In an inductive roughness pickup, two coils sense the rocking of a stylus arm. Each coil faces a magnetic target on the arm, and this part is that target.

- Quantity: two per pickup, 4,000 a year.
- Arm: an aluminium tube of 1.2 mm diameter. The targets are centred 8 mm ahead of and 8 mm behind its pivot, and the tip is 37.5 mm from the pivot.
- Coil: 3.4 mm across, on a 1.5 mm pole under a 3.6 mm round yoke, driven at 20 kHz. The pole's end is 1.7 mm above the arm's axis.
- Gap from target to pole at rest: 0.3 mm. The coil is set on a feeler after the target is fitted.
- The target lies square to the pole at rest, and must stay clear of the coil while the arm rocks up to 0.6°.
- Room: 2.5 mm either way from the pole's axis along the arm, 3 mm either way across.
- Load: its own weight only, which must not upset a tip force kept under 4 mN.
- Enclosed, 0 to 40 °C.

The target has to carry a 20 kHz field with little loss. Solid steel would carry eddy currents, so I chose manganese-zinc ferrite, which conducts poorly. It is pressed and fired to shape. Small differences in fired thickness don't matter, since each coil is set to its gap afterwards.

The plate is 4 mm long, reaching past the 3.6 mm yoke at both ends, and 3 mm wide, which covers the 1.5 mm pole with 0.75 mm to spare each side. Its top lies 1.4 mm above the arm's axis, leaving the 0.3 mm gap. At 0.6° the end 10 mm from the pivot rises 0.1 mm, so it stays clear of the coil.

A groove of 0.625 mm radius seats it on the tube, with 0.025 mm for adhesive. The underside sits 0.2 mm above the arm's axis, so the groove is less than a half circle and releases from the punch. The plate is 1.2 mm thick, with 0.78 mm left over the groove.

Each weighs 0.06 g, and the pair balances about the pivot.

The part in build123d (millimetres):

```python
"""Ferrite plate. The arm's axis is the z axis, and the coil lies toward +y."""

from build123d import *

BOND = 0.05
LEVER_D = 1.2
FERRITE_W, FERRITE_L, FERRITE_T, FERRITE_LIFT = 3, 4, 1.2, 0.2


def block(x0, x1, y0, y1, z0, z1, mode=Mode.ADD):
    with Locations(((x0 + x1) / 2, (y0 + y1) / 2, (z0 + z1) / 2)):
        Box(abs(x1 - x0), abs(y1 - y0), abs(z1 - z0), mode=mode)


with BuildPart() as plate:
    block(-FERRITE_W / 2, FERRITE_W / 2, FERRITE_LIFT, FERRITE_LIFT + FERRITE_T, -FERRITE_L / 2, FERRITE_L / 2)
    Cylinder((LEVER_D + BOND) / 2, FERRITE_L, mode=Mode.SUBTRACT)

result = plate.part
```
